Ribs on the roof, floor and sides of a vacuum chamber stop at its rounded corners. This part joins two of them round a corner, so that they work as a closed frame. It sits on both sides of the ribs at eight corners: 16 an oven, 24,000 a year.

Take the centre of the corner's curve as zero.

- Chamber wall: outside radius 43, running on straight along both sides.
- Ribs: 32 wide and 25 high, with flat sides; their outer edges are rounded to 7 mm. The roof or floor rib ends 8.5 mm past zero, toward the corner. The side rib ends 2 mm short of zero.
- Heaters: the nearest lies 7 mm from a rib's side.

Outside air loads each frame with 0.101 MPa on a strip up to 126 mm wide. The roof spans 419 mm. The metal reaches 260 °C, inside soft insulation.

If the ribs stayed separate, a roof rib would bend as a beam with free ends. At 0.101 x 126 = 12.7 N/mm its middle would take 12.7 x 419² / 8 = 279,000 N·mm. A stiff corner lets the side ribs take a share of that.

The gusset is a flat band of 3 mm stainless steel 304, laser cut and TIG welded to the ribs and the wall.

- **Curve.** Its inner edge has the wall's own radius of 43 mm, so it can be welded to the wall all the way round.
- **Tails, 25 mm long.** They lap the roof rib by 33.5 mm and the side rib by 23 mm.
- **Height 24 mm.** It stands on edge to the bending, where it is stiffest, and stays below the top of the ribs.
- **Thickness.** At 3 mm it leaves 4 mm to the nearest heater.

Flat and with equal tails, one shape fits every corner.

CAD program (FreeCAD, mm):

```python
"""Rib gusset. Laps two ribs round a corner of the chamber, so that they close to a frame."""

import math

import FreeCAD as App
import Part
from FreeCAD import Vector

CHAMBER_R = 40
WALL = 3
GUSSET_H, GUSSET_LAP = 24, 25

inner = CHAMBER_R + WALL
outer = inner + GUSSET_H
z = -WALL / 2


def corner_arc(r):
    """Quarter circle about the origin, from +x to +y."""
    m = r * math.sqrt(0.5)
    return Part.Arc(Vector(r, 0, z), Vector(m, m, z), Vector(0, r, z)).toShape()


def line(x1, y1, x2, y2):
    return Part.LineSegment(Vector(x1, y1, z), Vector(x2, y2, z)).toShape()


profile = Part.Wire([
    line(outer, -GUSSET_LAP, outer, 0),
    corner_arc(outer),
    line(0, outer, -GUSSET_LAP, outer),
    line(-GUSSET_LAP, outer, -GUSSET_LAP, inner),
    line(-GUSSET_LAP, inner, 0, inner),
    corner_arc(inner),
    line(inner, 0, inner, -GUSSET_LAP),
    line(inner, -GUSSET_LAP, outer, -GUSSET_LAP),
])
gusset = Part.Face(profile).extrude(Vector(0, 0, WALL))

result = gusset
Part.show(result)
```
